Each motor of an 18 g toy quadcopter needs a guard that meets a flat wall before the 35 mm rotor does, at 1 m/s, over the outward side; 400,000 are needed a year. It sits on a flat ring, our datum, through which a 6 mm motor can rises 1.2 mm; the ring has two 1.0 mm holes, 3.5 mm deep, 4.2 mm from the motor's axis and 77° to each side of the outward direction. A spinning hub about 3 mm across starts 1.7 mm above the ring, the blades' lowest edge is 6.8 mm above it, the guard may reach 21 mm from the axis, and it should also keep the motor from climbing out.

A bump should bend the guard, not snap it, so it is moulded in PA6. All the rods lie on one bowl-shaped surface, which is also the mould's parting, so no slides are needed.

- **Hoop:** a 0.95 mm rod reaching 20.9 mm from the axis, 3.4 mm beyond the blade tips.
- **Spokes:** three, passing at least 2.2 mm below the blades. They grow to 1.75 mm deep at the collar, where the lever is longest. The weakest section is 10 mm from the axis: 1 N upward on one spoke gives 10.4 / 0.170 = 61 MPa, so rough handling can still bend it.
- **Collar:** six ribs at 5.9 mm grip the can. A lip 0.3 mm above the can caps the motor, and its 4.2 mm hole clears the hub.
- **Pegs:** square, 0.8 mm across flats. Their 1.1 mm corners crush in the round holes, and the flats leave room for what is displaced.

A small rib on the collar's inner side carries the gate.

CAD program (build123d, mm):

```python
"""Guard."""

import math
from build123d import *

DRAFT = 2
RING_TOP = 16.5
BUMP_AT = 4.2
BUMP_ANGLE = 77
BUMP_HOLE = 1
MOTOR_D, MOTOR_L, MOTOR_Z = 6, 14, 3.7
MOTOR_TOP = MOTOR_Z + MOTOR_L
CRUSH_RIBS = 6
CRUSH_D = 5.9
CRUSH_SPAN = 12
COLLAR_Z, COLLAR_D, COLLAR_H, COLLAR_HOLE, COLLAR_EDGE = RING_TOP, 8.3, 2.7, 4.2, 0.4
COLLAR_PLAY, COLLAR_LEAD, END_PLAY = 0.1, 0.25, 0.3
PEG_PRESS, PEG_FLATS, PEG_L, PEG_LEAD, PEG_ROOT_D = 0.1, 0.8, 3.2, (0.25, 0.4), 1.3
KEY_W, KEY_FROM, KEY_AT, KEY_RISE = 0.9, 3.9, 5, 0.2
GUARD_R, GUARD_CORNER, SPOKE_ANGLE, ROD_D = 20.4, 2.8, BUMP_ANGLE, 0.95
SPOKE_Z, GUARD_RISE, GUARD_EASE = 0.9, 5.1, 1.2
SPOKE_ROOT, SPOKE_TAPER = (1.2, 1.75), (10, 20)
LEAN = math.tan(math.radians(DRAFT))


def bumps():
    """The two places on a motor ring where the guard is pegged, under its side spokes."""
    return [Rot(0, 0, side * BUMP_ANGLE) * Pos(BUMP_AT, 0) for side in (1, -1)]


def turned(points, span=360, round_off=()):
    """A profile of (radius, height) turned about z, over a span centred on +x; round_off: (corner number, radius)."""
    with BuildPart() as part:
        with BuildSketch(Plane.XZ.rotated((0, 0, -span / 2))) as profile:
            Polygon(*points, align=None)
            for corner, radius in round_off:
                fillet(profile.vertices().sort_by_distance((*points[corner], 0))[0], radius)
        revolve(axis=Axis.Z, revolution_arc=span)
    return part.part


def bowl(r):
    """Height of the guard's rods at radius r: they sweep up from the collar and level out in the arc."""
    run = GUARD_R - GUARD_EASE - COLLAR_D / 2
    rate = GUARD_RISE / (run * (run + GUARD_EASE))
    if r < GUARD_R - GUARD_EASE:
        return SPOKE_Z + rate * max(r - COLLAR_D / 2, 0) ** 2
    return SPOKE_Z + GUARD_RISE - rate * run / GUARD_EASE * (GUARD_R - r) ** 2


def spoke(plan, stations, flare=lambda r: 0):
    """A rod lofted along a line in plan and lifted onto the bowl; it widens and deepens toward the collar."""
    with BuildPart() as rod:
        for t in stations:
            at, way = plan @ t, plan % t
            r = at.length
            way += Vector(0, 0, (bowl(r + 1e-6) - bowl(r - 1e-6)) / 2e-6 * way.dot(at) / r)
            wide, high = (ROD_D + (size - ROD_D) * max((end - r) / (end - COLLAR_D / 2), 0) ** 1.5 for size, end in zip(SPOKE_ROOT, SPOKE_TAPER))
            with BuildSketch(Plane(at + Vector(0, 0, bowl(r)), x_dir=way.cross(Vector(0, 0, 1)).cross(way), z_dir=way)):
                Circle(0.5)
                scale(by=(high - 0.15 * min(flare(r), 1), wide + flare(r), 1))
        loft()
    return rod.part


def peg():
    """A square peg with a lead-in: its corners crush in a bump's round hole, and its flats leave them room. Its wider root runs up into the spoke"""
    shank, root = (BUMP_HOLE + PEG_PRESS) / 2, PEG_ROOT_D / 2
    with BuildPart() as pin:
        add(turned([(0, -PEG_L), (shank - PEG_LEAD[0], -PEG_L), (shank, PEG_LEAD[1] - PEG_L), (shank, 0), (root, 0), (root, PEG_ROOT_D), (0, PEG_ROOT_D)], round_off=[(5, root / 2)]))
        with BuildSketch():
            Circle(PEG_ROOT_D)
            Rectangle(PEG_FLATS, PEG_FLATS, mode=Mode.SUBTRACT)
        extrude(amount=-PEG_L, mode=Mode.SUBTRACT)
    return pin.part


def collar_bore():
    """Six ribs grip the top of the motor's can; the lip above them caps the motor and lets the rotor's hub through"""
    lip, wall, crest = MOTOR_TOP + END_PLAY - COLLAR_Z, MOTOR_D / 2 + COLLAR_PLAY, CRUSH_D / 2
    with BuildPart() as bore:
        add(turned([(0, 0), (wall + COLLAR_LEAD, 0), (wall, COLLAR_LEAD), (wall - LEAN * (lip - COLLAR_LEAD), lip), (COLLAR_HOLE / 2 + 0.02, lip), (COLLAR_HOLE / 2, COLLAR_H - 0.25), (0, COLLAR_H - 0.25)]))
        with PolarLocations(0, CRUSH_RIBS):
            add(turned([(wall + COLLAR_LEAD + 0.1, 0), (wall + COLLAR_LEAD + 0.1, lip), (crest, lip), (crest, COLLAR_LEAD), (crest + COLLAR_LEAD, 0)], CRUSH_SPAN), mode=Mode.SUBTRACT)
    return bore.part


start, straight = COLLAR_D / 2 - 0.25, math.sqrt((GUARD_R - GUARD_CORNER) ** 2 - GUARD_CORNER**2)
arc = SPOKE_ANGLE - math.degrees(math.atan2(GUARD_CORNER, straight))
polar = lambda r, angle: Vector(r, 0).rotate(Axis.Z, angle)
with BuildLine() as plan:
    line = Line(polar(start, SPOKE_ANGLE), polar(straight, SPOKE_ANGLE))
    TangentArc(line @ 1, polar(GUARD_R, arc), tangent=line % 1)
side = spoke(plan.wire(), [k / 24 for k in range(25)])
middle = spoke(Edge.make_line((start, 0), (GUARD_R - 0.2, 0)), [1 - (1 - k / 16) ** 1.4 for k in range(17)], lambda r: 0.7 * max(r - GUARD_R + 1.8, 0) ** 2)
with BuildPart() as hoop:
    with BuildSketch(Plane.XZ.rotated((0, 0, -arc))), Locations(Location((GUARD_R, bowl(GUARD_R)), 90)):
        Circle(ROD_D / 2)
    revolve(axis=Axis.Z, revolution_arc=2 * arc)
with BuildPart() as guard:
    add(turned([(0, 0), (COLLAR_D / 2, 0), (COLLAR_D / 2, COLLAR_H), (0, COLLAR_H)], round_off=[(2, COLLAR_EDGE)]))
    add(turned([(0, COLLAR_H - 0.25), (COLLAR_HOLE / 2, COLLAR_H - 0.25), (COLLAR_HOLE / 2 + 0.25, COLLAR_H), (0, COLLAR_H)]), mode=Mode.SUBTRACT)
    add([hoop.part, middle, side, side.mirror(Plane.XZ)])
    with Locations(bumps()):
        add(peg())
    # key rib, which points along the arm and carries the gate
    with BuildSketch(Plane.XZ):
        Polygon((-KEY_FROM, 0), (-KEY_AT + 0.05, KEY_RISE), (-KEY_AT, SPOKE_Z), (-KEY_AT + 0.05, COLLAR_H - 0.8), (-KEY_FROM, COLLAR_H - 0.2), align=None)
    extrude(amount=KEY_W / 2, both=True)
    add(collar_bore(), mode=Mode.SUBTRACT)

result = guard.part
```
